- This part stands a fixed tube upright on a helicopter's main gearbox. The tube carries the upper bearing of the rotor mast, which turns inside it.
- Datum: the gearbox cover's top face, on the mast's axis.
- Cover: a centring spigot 84 mm across and 3 mm high, and eight M6 threads on a 110 mm circle.
- Tube: 80 mm outside, 68 mm inside. Its lower end stands 10 mm above the datum. Four M6 threads in its wall lie 22 mm above that end.
- Mast: 50 mm across, turning at 542 rpm.
- Load: 1.0 kN sideways from any direction, 631 mm above the datum.
- Outdoors, beside warm oil. 12 a year.

The side load makes a moment of 1.0 × 0.631 = 0.63 kN m at the cover, and everything here follows from that.

Eight screws on 110 mm share it at 4 × 630 / (8 × 0.11) = 2.9 kN for the worst one, which an M6 holds easily. They pass through a flange 128 mm across and 8 mm thick.

Above it, a sleeve of 94 mm outside surrounds the tube over 50 mm of length in an 80.1 mm bore. Dry, it wouldn't grip: the bearing is 596 mm above the sleeve's middle, so 0.1 mm of play would let the tube lean by 0.1 / 50 × 596 = 1.2 mm there, and four screws at one height can't stop that. So the tube is bonded in over the full 50 mm with heat-resistant epoxy, which sets while the mast's bearing holds the tube in line. The bore leaves the epoxy 0.05 mm all round, and the tube's designer is asked to keep paint off its lowest 50 mm, since paint would fill that gap. The side load shears the epoxy by at most 1000 × 596 / (π × 40² × 50) = 2.4 MPa, and such an epoxy holds about 10 MPa when hot. Bending in the sleeve is only about 17 MPa, so 6061 aluminium is enough. The 94 mm also leaves 3 mm beside the 10 mm screw heads.

A 72 mm step inside carries the tube's end and clears the mast. The recess below it is 84.05 mm wide and 4 mm deep, so the flange seats before the spigot bottoms.

It is turned from thick tube, which saves boring out the middle, then drilled in a jig and anodised. Just before bonding, the bore and the tube's lowest 50 mm are roughened and degreased.

CAD program (build123d, mm):

```python
"""Standpipe foot."""

from build123d import *

FOOT_PCD = 110
PIPE_D = 80
PIPE_SCREW = 22
X, Y, Z = Vector(1, 0, 0), Vector(0, 1, 0), Vector(0, 0, 1)


def at(point, way=Z, across=None):
    """A place whose z points along way, and whose x along across."""
    way = Vector(way).normalized()
    across = Vector(across) if across is not None else (Y if abs(way.X) > 0.9 else X)
    return Plane(Vector(point), x_dir=across - way * across.dot(way), z_dir=way).location


def circle_of(d, count, z=0, start=0, way=Z):
    """Places on a bolt circle about z."""
    return [Rot(0, 0, start + 360 * k / count) * at((d / 2, 0, z), way) for k in range(count)]


def round_about(d, count, z, start=0):
    """Places on a cylinder about z that look outward."""
    return circle_of(d, count, z, start, X)


def drill(places, d, depth, above=3):
    """Holes that go down from each place."""
    if places:
        add([Solid.make_cylinder(d / 2, depth + above, Plane(p).offset(-depth)) for p in (q.location if isinstance(q, Plane) else q for q in places)], mode=Mode.SUBTRACT)


def turned(start, outside, inside=(), edge=0.5, mode=Mode.ADD):
    """A body about z, from z = start. Each step of outside and inside is (d, to z), or a cone (d, d at its end, to z); a bore of 0 is solid.
    Square edges that stand out get a lead-in."""
    def side(steps):
        points, z = [], start
        for step in steps:
            points += [Vector(step[0] / 2, z), Vector(step[-2] / 2, step[-1])]
            z = step[-1]
        return points

    ring = side(outside) + side(inside or [(0, outside[-1][-1])])[::-1]
    ring = [p for p, q in zip(ring, ring[1:] + ring[:1]) if (p - q).length > 1e-6]
    outline = []
    for a, p, b in zip(ring[-1:] + ring, ring, ring[1:] + ring[:1]):
        u, v = (p - a).normalized(), (b - p).normalized()
        c = min(edge, (p - a).length * 0.4, (b - p).length * 0.4)
        outline += [p - u * c, p + v * c] if edge and p.X > 0 and u.cross(v).Z > 0.999 else [p]
    add(Solid.revolve(Face(Wire.make_polygon([(p.X, 0, p.Y) for p in outline])), 360, Axis.Z), mode=mode)


with BuildPart() as foot:
    turned(0, [(128, 8), (94, 60)], [(84.05, 4), (72, 10), (PIPE_D + 0.1, 60)])  # the tube is bonded in, with 0.05 of epoxy all round
    drill(circle_of(FOOT_PCD, 8, 8, 22.5), 6.6, 8)
    drill(round_about(94, 4, 10 + PIPE_SCREW), 6.6, 10)

result = foot.part
```
